A thumb presses this rocker to open an air valve on a hand pump. All distances are from its pivot.
- Pivot pin: 3 mm, pushed in sideways. Its waist, 2.3 mm across and 2.9 mm long, is in the middle; the rocker has to retain the pin and let it go under a thumb's push.
- Valve: centred 19.5 mm down one arm. A rubber plug with a 4.9 mm stem, 3.3 mm long, and a 5.4 mm gripping ring is pressed into the rocker from below. Trapped air must get out.
- Spring: 30 mm up the other arm, 4.4 mm outside, 3.4 mm inside, 4 N at rest and 7 N pressed.
- Stop: a cross rib 43 mm up, met after 5.5°.
- Side walls at least 7.9 mm apart; end wall 48 mm up.
- Thumb force up to 15 N. Steam at 121 °C. 100,000 a year.

With the thumb about 40 mm out and the valve at 19.5 mm, the arms stand at 2 to 1. The spring then asks 7 × 30 / 40, just over 5 N, of the thumb.

A solid bar would sink in the mould, so the rocker is a channel open below, 7.5 mm wide and 5 mm high, with side walls of about 1.3 mm. A 1.2 mm spine stiffens the middle, and lugs of 3.2 mm radius carry the pivot and run out into both arms. It is injection moulded in polypropylene for the steam. One core forms the whole underside, and a pin from each side makes the pivot hole.

Two blades, 0.7 mm thick and 2.4 mm apart, hang from the channel's roof round the pin's waist. The shank spreads each by 0.3 mm on its way through.

The plug's cup is 4.8 mm wide, a press fit, with a groove at its edge for the air. A tapered peg centres the spring.

The part in build123d (millimetres):

```python
"""Lever."""

from build123d import *

draft_deg = 1
waist_len = 2.9
pivot_hole = 3.2
catch_gap = 2.4
catch_room = 1
blade_t = 0.7
lever_w, lever_h, thumb_arm, valve_arm = 7.5, 5, 46.5, 19.5
channel_w, channel_h, spine_t, cup_d = 4.9, 3.3, 1.2, 4.8
lug_r, lug_front, lug_back, lug_blend, spine_back = 3.2, 6.5, 41, 6, 26
cup_vent = 1.2
spring_arm = 30
peg_d = 3
peg_len = 2.2

catch_len = catch_gap + 2 * (blade_t + catch_room)
with BuildPart() as lever:
    with BuildSketch() as outline:
        with Locations((0, -valve_arm)):
            Circle(lever_w / 2)
            Rectangle(lever_w, valve_arm + thumb_arm, align=(Align.CENTER, Align.MIN))
        fillet(outline.vertices().group_by(Axis.Y)[-1], 0.8)
    extrude(amount=lever_h, taper=draft_deg)
    fillet(lever.faces().sort_by(Axis.Z)[-1].edges(), 0.5)
    # Pivot lugs, which run out into both arms
    with BuildSketch(Plane.YZ):
        with BuildLine():
            Line((-lug_front, 0), (lug_back, 0))
            CenterArc((0, 0), lug_r, 180, 180)
        make_hull()
    extrude(amount=lever_w / 2, both=True)
    fillet(lever.edges().sort_by_distance((0, -lug_front, 0))[0], lug_blend)
    # Ribbed channel on the underside; two cross ribs lead the spine's load round the pin's catch
    with BuildSketch(Plane.XY.offset(-lug_r)):
        with Locations((0, lever_w / 2 - valve_arm)):
            Rectangle(channel_w + 0.1, valve_arm + thumb_arm - lever_w / 2 - 1.3, align=(Align.CENTER, Align.MIN))
            Rectangle(spine_t, valve_arm + spine_back - lever_w / 2, align=(Align.CENTER, Align.MIN), mode=Mode.SUBTRACT)
        Rectangle(lever_w, catch_len + 2 * spine_t, mode=Mode.SUBTRACT)
        Rectangle(channel_w + 0.1, catch_len)
    extrude(amount=lug_r + channel_h, taper=draft_deg, mode=Mode.SUBTRACT)
    with Locations(Plane.YZ):
        Hole(pivot_hole / 2)
    # Two blades that snap into the pin's waist
    with BuildSketch(Plane.XY.offset(channel_h)):
        with GridLocations(0, catch_gap + blade_t, 1, 2):
            Rectangle(waist_len - 0.2, blade_t)
    extrude(amount=-channel_h - 0.8)
    # Cup, with a groove that lets the air out from under the valve cap
    with BuildSketch():
        with Locations((0, -valve_arm)):
            Circle(cup_d / 2)
        with Locations((0, cup_d / 2 - valve_arm)):
            Circle(cup_vent / 2)
    extrude(amount=channel_h, mode=Mode.SUBTRACT)
    # Spring peg
    with Locations((0, spring_arm, channel_h)):
        Cone(peg_d / 2 - 0.3, peg_d / 2, peg_len, align=(Align.CENTER, Align.CENTER, Align.MAX))

result = lever.part
```
